A model helicopter's main shaft and its tail countershaft stand upright between two side plates 30.8 mm apart, and this part holds one bearing of each. Take the main shaft's axis at the part's lower face as the datum, x forward. The 8 x 14 x 4 mm bearing sits at x = 0 and the 4 x 9 x 4 mm one at x = -47.75, both flush with the lower face, because gears turn right below it.

M2.5 screws come through both plates at x = -60.75 and -39.25, 5 mm up, and at x = -11 and 9, 3.5 mm up. Two servos stand side by side with their lugs against x = -24, and from 13.5 mm up their cases reach forward to x = -19. Their lower lugs start 7.5 mm up, have M2 screws 10 mm up at y = ±3.85 and ±11.35, and must come out rearwards. Expect 36 N between the gears and about 115 N sideways from the rotor, at up to 50 °C. In upright flight the rotor's lift, about 100 N at full power, and 38 N from a helical gear also push the main shaft's bearing upward. We need 300 a year.

The gears run properly only if both bearings keep their distance, so one piece holds both. It is milled from 6061 aluminium, with the two seats bored in the same set-up.

A 4.8 mm web carries the seats. They are 4 mm deep, which leaves a 0.8 mm shoulder over each outer ring, and 0.02 mm oversize for retaining compound. The main shaft's shoulder takes the upward 138 N: spread over its 44 mm edge, with a lever of 1 mm, that bends it to about 30 MPa, and 6061-T6 yields at about 240 MPa. Bars 5.4 mm wide cross the web where the plate screws come, and give each M2.5 thread 7.5 mm of depth. Between the bars the plan is scalloped, and the bars are notched 10 mm wide in the middle, where there is no thread, to save mass.

A wall 4 mm thick and 13 mm high takes the servo screws, and ends 0.5 mm below the servos' cases. Behind it nothing rises above 7.2 mm. That passes under the lugs at 7.5 mm, so a driver reaches the screws and the servos slide out backwards. The side threads are drilled and tapped in a jig.

The model, in FreeCAD:

```python
"""Bearing bridge. Holds the middle mast bearing and the countershaft's top bearing at the centre distance of their gears. Its rear half lies below the side servos' lugs,
so that a driver reaches their screws and each servo comes out aft"""

import math

import FreeCAD as App
import Part
from FreeCAD import Vector

X, Y, Z = Vector(1, 0, 0), Vector(0, 1, 0), Vector(0, 0, 1)
SIDES = (1, -1)  # left, right
PITCH = {2: 0.4, 2.5: 0.45, 3: 0.5}
MAST_BEARING = (8, 14, 4)
SHAFT_BEARING = (4, 9, 4)
BOND = 0.02
LEAD_IN = 0.3
HALF_WIDTH = 15.4
BLOCK_FACES, BLOCK_SCREWS, BLOCK_SCREW_IN = (163, 220), (-11, 9), 3.5  # this part's lower face lies 163 up in the helicopter; COUNTER_SCREW_Z and SIDE_SERVO_Z are heights there too
BLOCK_BAR = 5.4
BLOCK_NOTCH = 10
BLOCK_WEB = 4.8
BLOCK_BOSS = 6
SERVO_WALL = (-24, -20)
BRIDGE_BOSS, BRIDGE_HEIGHT = 7.2, 13
COUNTER_SCREWS, COUNTER_SCREW_Z = (-13, 8.5), (168, 122.5)
COUNTER_BOSS = 6.2
TAIL_MODULE, TAIL_GEAR_TEETH, TAIL_PINION_TEETH, WARM_GAP = 0.7, 112, 24, 0.15  # the acetal pair grows 0.12 more than the bridge in 30 K
COUNTER_X = -TAIL_MODULE * (TAIL_GEAR_TEETH + TAIL_PINION_TEETH) / 2 - WARM_GAP
SERVO_HOLES = (42, 7.5)
SIDE_SERVO_Y = 7.6
SIDE_SERVO_Z = 194


def outline(corners):
    """A closed face through square corners (u, v), or (u, v, radius) where they are rounded."""
    points = [Vector(corner[0], corner[1], 0) for corner in corners]
    ends, arcs = [], []
    for i, corner in enumerate(corners):
        p = points[i]
        if len(corner) > 2:
            u = (points[i - 1] - p).normalize() * corner[2]
            v = (points[(i + 1) % len(points)] - p).normalize() * corner[2]
            ends.append((p + u, p + v))
            arcs.append([Part.Arc(p + u, p + (u + v) * (1 - math.sqrt(0.5)), p + v).toShape()])
        else:
            ends.append((p, p))
            arcs.append([])
    edges = []
    for arc, (_, start), (end, _) in zip(arcs, ends, ends[1:] + ends[:1]):
        edges += arc + [Part.LineSegment(start, end).toShape()]
    return Part.Face(Part.Wire(edges))


def plain(at, along, d, depth):
    return Part.makeCylinder(d / 2, depth, at, along)


def tapped(at, along, size, thread):
    """A thread, drilled three pitches deeper."""
    drilled = plain(at, along, size - PITCH[size], thread + 3 * PITCH[size])
    return drilled.fuse(plain(at, along, size, thread)).removeSplitter()


def cut_seat(part, at, along, d, depth):
    """Cuts a seat with its lead-in into the part."""
    part = part.cut(plain(at, along, d, depth))
    return part.cut(Part.makeCone(d / 2 + LEAD_IN, d / 2, LEAD_IN, at, along))


def side_holes(xs, z, half, hole):
    """The same holes in both side faces of a block between the plates."""
    return [hole(Vector(x, side * half, z), Y * -side) for x in xs for side in SIDES]


def frame_thread(at, along):
    return tapped(at, along, 2.5, 7.5)


def bar_at(screw):
    """Rear and front face of the bar that takes a pair of frame screws."""
    return screw - BLOCK_BAR / 2, screw + BLOCK_BAR / 2


def waisted(bars, waists):
    """The plan of a block whose bars span the frame, scalloped between them to so much each side."""
    half = [(bars[0][0], HALF_WIDTH)]
    for (_, rear), (front, _), waist in zip(bars, bars[1:], waists):
        half += [(rear, HALF_WIDTH), (rear, waist, 2.8), (front, waist, 2.8), (front, HALF_WIDTH)]
    half += [(bars[-1][1], HALF_WIDTH)]
    return outline(half + [(c[0], -c[1], *c[2:]) for c in half[::-1]])


def raise_bars(part, bars, heights):
    """Adds bars across the frame to the part; all but the servos' wall are notched in the middle."""
    boxes = []
    for bar, height in zip(bars, heights):
        notch = BLOCK_NOTCH * (bar != SERVO_WALL)
        for y in (notch / 2, -HALF_WIDTH):
            boxes.append(Part.makeBox(bar[1] - bar[0], HALF_WIDTH - notch / 2, height, Vector(bar[0], y, 0)))
    return part.fuse(boxes).removeSplitter()


def servo_threads(z):
    return [tapped(Vector(SERVO_WALL[0], a * SIDE_SERVO_Y + b * SERVO_HOLES[1] / 2, z), X, 2, SERVO_WALL[1] - SERVO_WALL[0] + 0.8) for a in SIDES for b in SIDES]


def bearing_seat(part, at, along, size, through):
    """Cuts the seat of a bonded bearing, with a shoulder for its outer ring."""
    part = cut_seat(part, at, along, size[1] + BOND, size[2])
    return part.cut(plain(at, along, size[1] - 2, through))


MAST_BARS = [SERVO_WALL, *map(bar_at, BLOCK_SCREWS)]
MAST_WAISTS = [6, MAST_BEARING[1] / 2 + 1.6]
BRIDGE_BARS, BRIDGE_BAR_HEIGHTS = [bar_at(COUNTER_X + x) for x in COUNTER_SCREWS] + MAST_BARS, [BRIDGE_BOSS, BRIDGE_BOSS, BRIDGE_HEIGHT, BLOCK_BOSS, BLOCK_BOSS]
BRIDGE_HOLES = (side_holes(BLOCK_SCREWS, BLOCK_SCREW_IN, HALF_WIDTH, frame_thread) + servo_threads(SIDE_SERVO_Z - SERVO_HOLES[0] / 2 - BLOCK_FACES[0])
                + side_holes([COUNTER_X + x for x in COUNTER_SCREWS], COUNTER_SCREW_Z[0] - BLOCK_FACES[0], HALF_WIDTH, frame_thread))

bridge = waisted(BRIDGE_BARS, [COUNTER_BOSS, 4, *MAST_WAISTS]).extrude(Z * BLOCK_WEB)
bridge = raise_bars(bridge, BRIDGE_BARS, BRIDGE_BAR_HEIGHTS)
bridge = bearing_seat(bridge, Vector(0, 0, 0), Z, MAST_BEARING, BLOCK_WEB)
bridge = bearing_seat(bridge, Vector(COUNTER_X, 0, 0), Z, SHAFT_BEARING, BLOCK_WEB)
bridge = bridge.cut(BRIDGE_HOLES)

result = bridge.removeSplitter()
Part.show(result)
```
